A robotic thumb has two joints, each driven by a worm and a toothed sector. The bracket holds worm and joint pin in line. Datum: the pivot, X along the worm away from the motor, Z from worm to pivot.

- The worm's axis is at Z = -11. Its two bushes, thrust bearing and cap are all 8 mm across and enter from the motor side. The front bush's far face sits at X = 7.5, within 0.02 mm.
- The worm's front end is 4.5 mm across and stops at X = 8.8. A 4 mm screwdriver must reach it.
- The sector is 4 mm wide, of 8.25 mm radius, and drops in from above.
- The pivot's two flanged bushes are 4 mm across and 3 mm long. A fork with a 13 mm gap straddles them.
- The fork turns from 14° to 104° above X. Its solid root starts 3.6 mm from the pivot, 5.3 mm to either side of its centreline.
- A mounting wall at X = -13.5 has two M2.5 screws at Y = ±5, Z = 0, reaching 4 mm in.
- Thrust along the worm: 440 N.
- 600 a year.

Worm bore and pivot must keep their 11 mm, so both are cut in one block of 6061, milled in four set-ups, reamed and anodised.

The 8 mm bore runs from the seat to a shoulder at X = 7.5, which sets the front bush. A 6.5 mm relief behind it leaves the bush a flat ring to seat on. The corner round that ring may keep a radius of up to 0.2 mm, which the bush's chamfer clears. A 4.7 mm hole goes on through the nose for the worm's end and the screwdriver.

Between the fork's cheeks the block narrows to 10.5 mm, which leaves room for the bush flanges and 1.25 mm of wall beside the bore. A 4.3 mm slot, open at the top, takes the sector, and a window at its floor opens into the worm's bore.

Past upright the fork's root would strike the block behind the pivot, so the top is notched there.

The seat stays 16 mm wide and 21.4 mm high, to carry two M2.5 threads of 4.7 mm. The worm's backward thrust goes through the cap into the wall. The equal pull at the pivot comes back through these threads and lies in line with them. But the worm's thread is loaded 3.5 mm off its axis, and through the bushes this tilts the bracket with 440 × 3.5 = 1540 N mm. The seat then leans on its top edge, 3.4 mm above the screws, so they carry 440 + 1540 / 3.4 = 890 N, about 450 N each. The 4 mm of thread that each screw grips strips only at about 4 kN.

The part in OpenSCAD (millimetres):

```openscad
// Thumb bracket.

$fn = 96;

MODULE = 0.5;
TEETH = 30;
WORM_PITCH_D = 7;
PITCH_R = MODULE * TEETH / 2;
CENTRES = WORM_PITCH_D / 2 + PITCH_R;
RELEASE_D = 4.7;
BEARING_D = 8;
BEARING_WIDTH = 3;
BEARING_X = 4.5;
SEAT_X = -13.5;
SEAT_WIDTH = 16;
SEAT_TOP = 3.4;
SEAT_BOTTOM = -18;
BLOCK_X = -7;
TONGUE_WIDTH = 10.5;
NOSE_X = 9.3;
NOSE_TOP = -5.8;
NOSE_BOTTOM = -16.2;
SLOT_WIDTH = 4.3;
SLOT_BACK = -10.4;
MESH_WINDOW = 16;
MESH_FLOOR = -7.8;
RELIEF_D = 6.5;
RELIEF_DEPTH = 0.5;
SEAT_SCREW_Y = 5;
SEAT_THREAD = 4.7;
LEAD_IN = 0.3;
BUSH_D = 4;
NOSE_SIDE = [[SEAT_X, SEAT_TOP], [SEAT_X, SEAT_BOTTOM], [BLOCK_X, SEAT_BOTTOM], [-4, NOSE_BOTTOM, 3], [NOSE_X, NOSE_BOTTOM, 1.2],
             [NOSE_X, NOSE_TOP, 0.5], [SEAT_TOP, NOSE_TOP, 1.6]];
NOTCH_SIDE = [[SEAT_TOP, SEAT_TOP, 3.2], [-0.5, SEAT_TOP, 3], [-6.8, 1.2, 1.6], [-6.9, SEAT_TOP]];  // lets the fork's root swing past upright
SIDES = [1, -1];
eps = 0.01;

function xy(c) = [c[0], c[1]];
function unit(v) = v / norm(v);

// Points of the arc of radius r that rounds corner c between its neighbours p and n.
function arc(p, c, n, r) =
    let (a = unit(p - c), b = unit(n - c),
         half = acos(a * b) / 2,
         centre = c + unit(a + b) * r / sin(half),
         start = c + a * r / tan(half) - centre,
         from = atan2(start[1], start[0]),
         sweep = -sign(cross(a, b)) * (180 - 2 * half),
         steps = ceil($fn * abs(sweep) / 360))
    [for (i = [0 : steps]) centre + r * [cos(from + sweep * i / steps), sin(from + sweep * i / steps)]];

// A polygon through corners [u, v] or [u, v, radius].
module outline(corners) {
    count = len(corners);
    polygon([
        for (i = [0 : count - 1])
            let (c = corners[i])
            each len(c) > 2
                ? arc(xy(corners[(i + count - 1) % count]), xy(c), xy(corners[(i + 1) % count]), c[2])
                : [c]
    ]);
}

// Extrudes a side view [x, z] evenly to both sides.
module across(corners, width) {
    rotate([90, 0, 0])
        linear_extrude(width, center = true)
            outline(corners);
}

module block(xs, ys, zs) {
    translate([min(xs), min(ys), min(zs)])
        cube([abs(xs[1] - xs[0]), abs(ys[1] - ys[0]), abs(zs[1] - zs[0])]);
}

// A hole from a point along +X, with a 90 degree countersink of that diameter.
module hole(at, d, depth, sink = 0) {
    translate(at) rotate([0, 90, 0]) {
        translate([0, 0, -eps])
            cylinder(d = d, h = depth + eps);
        if (sink > 0)
            translate([0, 0, -eps])
                cylinder(r1 = sink / 2 + eps, r2 = d / 2, h = (sink - d) / 2 + eps);
    }
}

// A hole along Y through a piece of that width.
module cross_hole(xz, d, width) {
    translate([xz[0], 0, xz[1]])
        rotate([90, 0, 0])
            cylinder(d = d, h = width + 2 * eps, center = true);
}

module slot(length, width) {
    hull()
        for (s = SIDES)
            translate([s * (length - width) / 2, 0])
                circle(d = width);
}

// The slot for the sector, and the window where it meets the worm.
module sector_slots() {
    translate([SLOT_BACK + 12, 0, NOSE_TOP])
        linear_extrude(25)
            slot(24, SLOT_WIDTH);
    translate([0, 0, MESH_FLOOR])
        linear_extrude(25)
            slot(MESH_WINDOW, SLOT_WIDTH);
}

// worm bore, with a shoulder for the worm's bush
module worm_bore() {
    at = [SEAT_X, 0, -CENTRES];
    depth = BEARING_X + BEARING_WIDTH - SEAT_X;
    hole(at, BEARING_D, depth, BEARING_D + 2 * LEAD_IN);
    hole(at, RELIEF_D, depth + RELIEF_DEPTH);
    hole(at, RELEASE_D, NOSE_X - SEAT_X + eps);
}

difference() {
    across(concat(NOSE_SIDE, NOTCH_SIDE), SEAT_WIDTH);
    for (s = SIDES)
        block([BLOCK_X, 20], [s * TONGUE_WIDTH / 2, s * SEAT_WIDTH], [-20, 20]);
    worm_bore();
    sector_slots();
    cross_hole([0, 0], BUSH_D, TONGUE_WIDTH);
    for (s = SIDES) {
        hole([SEAT_X, s * SEAT_SCREW_Y, 0], 2.5, SEAT_THREAD);
        hole([SEAT_X, s * SEAT_SCREW_Y, 0], 2.05, SEAT_THREAD + 0.8);
    }
}
```
